In our ion beam etcher, eight wafer holders stand in a ring on a turning carrier. Metal sputtered by the beam settles on everything between them. We want a cover that catches it in front of the carrier, and that an operator can take out through the door for grit blasting.

Dimensions refer to the carrier's axis and to the plane of the holders' faces:
- The holders are 170 mm across and spin on a 460 mm circle. They reach from behind the cover to 5 mm in front of the plane.
- Eight pillars with M5 threads stand on a 505 mm circle, halfway between the holders. They end 4 mm behind the plane.
- As the door swings out with the stage, the chamber's liner comes within 332 mm of the axis. Leave 10 mm there.

It turns at 20 rpm in vacuum and is heated by the edge of a 600 W beam. Parts for blasting must weigh under 20 kg. Ten a year.

A flat disc does this job: 1.5 mm sheet of 304, laser-cut, with nothing folded or welded on. Steel stands repeated blasting and the beam's heat.

- **Outside:** 644 mm, the most that the liner allows with 10 mm to spare. It leaves a closed rim 5.5 mm wide outside the holders' openings.
- **Openings:** eight of 173 mm, which give the spinning holders 1.5 mm all round and let little through. Neighbouring centres are 460 x sin 22.5° = 176 mm apart, so 3 mm of sheet remains between openings. Much larger ones would run into each other.
- **Fixing:** eight 5.5 mm holes for M5 screws, in the wider corners between openings and rim. All are reached from the front.

The net area is 0.138 m², so the shield weighs 0.138 x 1.5 x 7.9 = 1.6 kg and comes out in one hand.

CAD program (FreeCAD, mm):

```python
"""Stage shield. Its back lies on z = 0, at the pillars' ends, 4 mm behind the plane of the holders' faces; z points to the front."""

import math
import FreeCAD as App
import Part
from FreeCAD import Vector


def polar(r, angle):
    return r * math.cos(math.radians(angle)), r * math.sin(math.radians(angle))


def circle_of(d, n, start=0):
    return [polar(d / 2, start + 360 * k / n) for k in range(n)]


SHEET = 1.5  # thickness
CLEAR = {3: 3.4, 4: 4.5, 5: 5.5, 6: 6.6, 8: 9, 10: 11, 12: 14, 20: 22}
HOLDERS = 8
ORBIT_R = 230
HOLDER_D = 170
SHIELD_D = 644
SHIELD_PCD = 505


def drill(shape, d, a, b, at):
    return shape.cut([Part.makeCylinder(d / 2, b - a, Vector(u, v, a)) for u, v in at])


part = Part.makeCylinder(SHIELD_D / 2, SHEET)
part = drill(part, HOLDER_D + 3, 0, SHEET, circle_of(2 * ORBIT_R, HOLDERS))
part = drill(part, CLEAR[5], 0, SHEET, circle_of(SHIELD_PCD, HOLDERS, 180 / HOLDERS))

result = part
Part.show(result)
```
